The drone's wing is bolted down onto the pod at two bulkheads. Each bulkhead is 4 mm plywood and needs a seat that takes the bolts and passes their load into the wood.

Datum: centre of the seat's top face, on the front face of the bulkhead; x sideways, z up. Two M5 bolts come down from above at x ±17.5, 6 mm ahead of the bulkhead, and reach 11 mm below the seat. Below, the bulkhead has a large opening for equipment: its edge is at x ±44 at z −40 and slopes out to ±77 at z −78. Keep that opening free.

Worst case: the lift rotors on one side pull fully while the other side idles. Each seat then sees 62 N upward and a rolling moment of 38 N m. The wing comes off for every journey, so the threads must last. Number needed: 20 a year.

Over the bolts' 35 mm pitch, 38 N m is a couple of nearly 1,100 N, too much to put into thin plywood at two close points. So the seat becomes a yoke: two arms reach down and out to screws 120 mm apart, where the couple falls to about 315 N. A third screw sits in the middle, and the whole back face is bonded.

The outline is flat, so it is laser-cut from 12 mm 6061 plate, then drilled and tapped in a jig. Threads in bare aluminium would wear out, because the wing comes off for every journey, so each bolt runs in a wire thread insert, M5 × 10 mm long. The holes are drilled 5.2 mm and tapped for the insert; that thread is 6 mm across, and twelve millimetres leave 3 of metal either side of it. The middle is 14 deep, so the bolts engage the inserts' full 10 mm. The inserts sit just below the top face, and their tangs are broken off, because the bolts run past their ends.

The weakest section is at a bolt hole. About 335 N × 42.5 mm on the 6 × 14 mm left beside the insert's thread gives 73 MPa, under a third of the yield strength. The arms follow the slope of the opening and stay above its edge. Corners are rounded to 4.5.

CAD program (FreeCAD, mm):

```python
"""Wing bracket. A yoke, bonded and screwed to its bulkhead; its arms spread the wing's rolling moment over 120 mm.

The origin is the brief's datum, but the yoke is drawn lying flat: y is up, and z points ahead from the bulkhead."""

import FreeCAD as App
import Part
from FreeCAD import Vector

BRACKET_W = 12
BRACKET_H = 14
WING_BOLT_X = 17.5
INSERT_DRILL_D = 5.2  # then tapped for a wire thread insert, M5 x 10 mm long
BRACKET_ARM = [(26, 0), (37, -13), (66, -34), (66, -46), (55, -46), (25, -BRACKET_H)]
BRACKET_SCREWS = [(-60, -40), (0, -BRACKET_H / 2), (60, -40)]


def plan(half):
    """An outline that is symmetric about the centre line."""
    points = [*half, *((-x, y) for x, y in half[::-1])]
    return Part.Face(Part.makePolygon([Vector(x, y, 0) for x, y in [*points, points[0]]]))


part = plan(BRACKET_ARM).extrude(Vector(0, 0, BRACKET_W))
corners = [e for e in part.Edges if abs(e.CenterOfMass.z - BRACKET_W / 2) < 0.01]
part = part.makeFillet(4.5, corners)

holes = [Part.makeCylinder(4 / 2, BRACKET_W, Vector(x, y, 0)) for x, y in BRACKET_SCREWS]
for x in (-WING_BOLT_X, WING_BOLT_X):
    holes.append(Part.makeCylinder(INSERT_DRILL_D / 2, BRACKET_H, Vector(x, -BRACKET_H, BRACKET_W / 2), Vector(0, 1, 0)))

result = part.cut(holes)
Part.show(result)
```
